This part joins a gearmotor to the case round a robot's drive pulley and keeps their shafts in line. Datum: the gearbox's face, on the output's axis.

- Gearbox: 70 mm across, pilot 45 mm x 5 long, four M5 threads, 12 deep, on a 60 mm circle at 45°.
- Pulley case: its end face is 52 mm out, with a 70 mm spigot 3 mm high, and four 6.6 mm holes at (±37, ±20) that are reached only from the case's far side.
- Between them turns a coupling, 55 mm across. Its set screw, 16 mm out and facing sideways (+x), is tightened once this part is on the gearbox.
- The hull's floor is 39 mm below the axis.
- Reaction torque: 100 N m peak.
- 40 a year, in a closed hull.

Alignment decides the process: pilot bore and spigot bore must share an axis, so the bell is turned from 6061, then drilled, tapped and milled.

A 6 mm end wall takes the gearbox's 45 mm pilot and four M5 screws. The other end is bored 70 H7 for the case's spigot, which leaves 7.5 mm round the coupling. Four M6 threads, 16 deep, take screws that come through the case.

A full 98 mm ring would hit the floor, so the end wall is cut to 36 mm above and below the axis, and beyond it only two side legs, 52 wide, remain. A 24 x 34 mm window in each leg lets a key reach the set screw.

At the windows each leg is two struts 14 mm wide. At peak torque each strut takes about 600 N and bends at about 20 MPa, so the windows cost nothing that matters.

The part in FreeCAD (millimetres):

```python
"""Motor bell."""

import math

import FreeCAD as App
import Part
from FreeCAD import Vector

HULL_W = 416
HULL_T = 3
SIDE_X = HULL_W / 2
INNER_X = SIDE_X - HULL_T
SPIGOT_D = 70
HOUSING_FLANGE_D = 98
TIE_HOLES = [(x, y) for x in (-37, 37) for y in (-20, 20)]
AXLE_AT = 131
STUB_L = 30
LEAD_IN = 0.5
PILOT_D = 45
MOTOR_CIRCLE = 60
OUTPUT_L = 36
COUPLING_HUB_L = 30
COUPLING_GAP = 18
COUPLING_AT = AXLE_AT + STUB_L - 2 * COUPLING_HUB_L - COUPLING_GAP
GEARBOX_AT = COUPLING_AT + COUPLING_HUB_L - OUTPUT_L
CASE_L = 76
CASE_FLATS = 72
CASE_END_T = 6
LEG_W = 52
LEG_WINDOW = 24
LEG_THREAD_L = 16
CASE_AT = INNER_X - CASE_L
BELL_L = CASE_AT - GEARBOX_AT
BELL_WINDOW = (10, 44)
CLEAR = {3: 3.4, 4: 4.5, 5: 5.5, 6: 6.6, 8: 9}

MOTOR_HOLES = [
    (MOTOR_CIRCLE / 2 * math.cos(math.radians(a)), MOTOR_CIRCLE / 2 * math.sin(math.radians(a)))
    for a in (45, 135, 225, 315)
]
BELL_OUTSIDE = [(PILOT_D / 2 + LEAD_IN, 0), (HOUSING_FLANGE_D / 2, 0), (HOUSING_FLANGE_D / 2, BELL_L)]
BELL_INSIDE = [(SPIGOT_D / 2 + LEAD_IN, BELL_L), (SPIGOT_D / 2, BELL_L - LEAD_IN), (SPIGOT_D / 2, CASE_END_T), (PILOT_D / 2, CASE_END_T), (PILOT_D / 2, LEAD_IN)]


def legged_cup(profile, window):
    """A turned cup, bore 70 H7, cut away above and below to leave two legs with a window in each."""
    # Drawn on the YZ plane, so that the seam of the turned faces stays clear of the legs
    points = [Vector(0, r, z) for r, z in profile]
    face = Part.Face(Part.makePolygon(points + points[:1]))
    cup = face.revolve(Vector(0, 0, 0), Vector(0, 0, 1), 360)

    length = 2 * HOUSING_FLANGE_D
    x = -HOUSING_FLANGE_D
    cup = cup.common(Part.makeBox(length, CASE_FLATS, 3 * CASE_L, Vector(x, -CASE_FLATS / 2, -1.5 * CASE_L)))

    cutters = [
        Part.makeBox(length, LEG_W, CASE_L, Vector(x, y - LEG_W / 2, CASE_END_T))
        for y in (-LEG_W, LEG_W)
    ]

    r = LEG_WINDOW / 2
    low = window[0] + r
    high = window[1] - r
    slot = Part.Wire([
        Part.LineSegment(Vector(x, r, low), Vector(x, r, high)).toShape(),
        Part.Arc(Vector(x, r, high), Vector(x, 0, window[1]), Vector(x, -r, high)).toShape(),
        Part.LineSegment(Vector(x, -r, high), Vector(x, -r, low)).toShape(),
        Part.Arc(Vector(x, -r, low), Vector(x, 0, window[0]), Vector(x, r, low)).toShape(),
    ])
    cutters.append(Part.Face(slot).extrude(Vector(length, 0, 0)))

    for cutter in cutters:
        cup = cup.cut(cutter)
    return cup.removeSplitter()


bell = legged_cup(BELL_OUTSIDE + BELL_INSIDE, BELL_WINDOW)
for x, y in MOTOR_HOLES:
    bell = bell.cut(Part.makeCylinder(CLEAR[5] / 2, BELL_L + 2, Vector(x, y, -1)))
for x, y in TIE_HOLES:
    for d, depth in ((6, LEG_THREAD_L), (5, LEG_THREAD_L + 3)):
        bell = bell.cut(Part.makeCylinder(d / 2, depth, Vector(x, y, BELL_L - depth)))

result = bell.removeSplitter()
Part.show(result)
```
